Two cover plates enclose the head of a robot gripper. This part holds them apart at the top, above a block that rises and falls between them. Heights are measured down from the covers' top edge, widths from the centre line.

- Covers: inner faces 19 mm apart; one M2 screw through each at ±8 mm, 3 mm down
- The covers' top edge is flat for 20 mm, then falls at 17° on both sides, and these two corners are rounded to a 5 mm radius; the part may not stand out above it
- Moving block at its highest: 8 mm wide over nearly the whole depth, 4.2 mm down; on it a round screw head, 5.7 mm across, 2.55 mm down
- Beside the block, moving arms reach up to 7.4 mm down
- Needed: 500 a year

A plain bar deep enough for the screws would hit the rising block, so the bridge is an arch. It is 6 mm high, which leaves 1.4 mm above the moving arms. The arch is 10.4 mm wide with rounded corners, 0.6 mm clear of the block's upper edges, and leaves 2 mm of metal at the crown. The screw head stops 0.55 mm below that.

The legs beside the arch hold the M2 threads, 5.5 mm deep from each face. The top follows the covers' outline, so the three edges line up.

The section is the same through the whole 19 mm depth. It is milled from 6061 aluminium on end in one profile, then tapped from both faces and anodised.

The model, in CadQuery:

```python
"""Crown bridge. X runs across, Y up and Z through the depth; the covers' top edge is at Y = 108."""

from math import radians, tan
import cadquery as cq

PITCH = {1.6: 0.35, 2: 0.4, 2.5: 0.45, 3: 0.5, 4: 0.9, 6: 0.5, 8: 0.75, 10: 0.5}  # by thread diameter; this part uses only M2
TAP_RUN_OUT = 3  # pitches drilled beyond a blind thread
BODY_WIDTH, BODY_THICK = 41, 25
COVER_THICK = 3
FRAME_THICK = BODY_THICK - 2 * COVER_THICK
CROWN_Z, CROWN_WIDTH, CROWN_SLOPE, CROWN_RADIUS = 108, 20, 17, 5
BRIDGE_HEIGHT, BRIDGE_RADIUS, BRIDGE_EDGE = 6, 2, 0.5
BRIDGE_ARCH = (10.4, 2, 4.1)  # over the moving block and its screw head: width, metal above the arch, corner radius
BRIDGE_SCREWS = [(side * 8, 105) for side in (-1, 1)]
COVER_THREAD_DEPTH = 5.5


def tapped_holes(face, points, d, depth):
    return (
        face.pushPoints(points)
        .hole(d, depth)
        .pushPoints(points)
        .hole(d - PITCH[d], depth + TAP_RUN_OUT * PITCH[d])
    )


def crown(thickness):
    """The top of the cover outline, down to the underside of the bridge."""
    waist = BODY_WIDTH / 2
    shoulder_y = CROWN_Z - (waist - CROWN_WIDTH / 2) * tan(radians(CROWN_SLOPE))
    corners = [
        (waist, CROWN_Z - BRIDGE_HEIGHT),
        (waist, shoulder_y),
        (CROWN_WIDTH / 2, CROWN_Z),
    ]
    corners += [(-x, y) for x, y in reversed(corners)]
    return cq.Workplane("XY").polyline(corners).close().extrude(thickness).edges("|Z and >Y").fillet(CROWN_RADIUS)


arch_width, arch_web, arch_radius = BRIDGE_ARCH
arch = (
    cq.Workplane("XY")
    .center(0, CROWN_Z - arch_web - BRIDGE_HEIGHT)
    .rect(arch_width, 2 * BRIDGE_HEIGHT)
    .extrude(FRAME_THICK / 2)
    .edges("|Z")
    .fillet(arch_radius)
)

# one half of the depth, mirrored once its screw holes are in
bridge = (
    crown(FRAME_THICK / 2)
    .intersect(
        cq.Workplane("XY").center(0, CROWN_Z).rect(CROWN_WIDTH + 1, 2 * BRIDGE_HEIGHT).extrude(FRAME_THICK / 2)
    )
    .edges("|Z")
    .edges(">>Y[1]")
    .fillet(BRIDGE_EDGE)
    .edges("|Z and <Y")
    .fillet(BRIDGE_RADIUS)
    .cut(arch)
)
bridge = tapped_holes(
    bridge.faces(">Z").workplane(origin=(0, 0, 0)), BRIDGE_SCREWS, 2, COVER_THREAD_DEPTH
)

result = bridge.mirror("XY", (0, 0, 0), union=True)
```
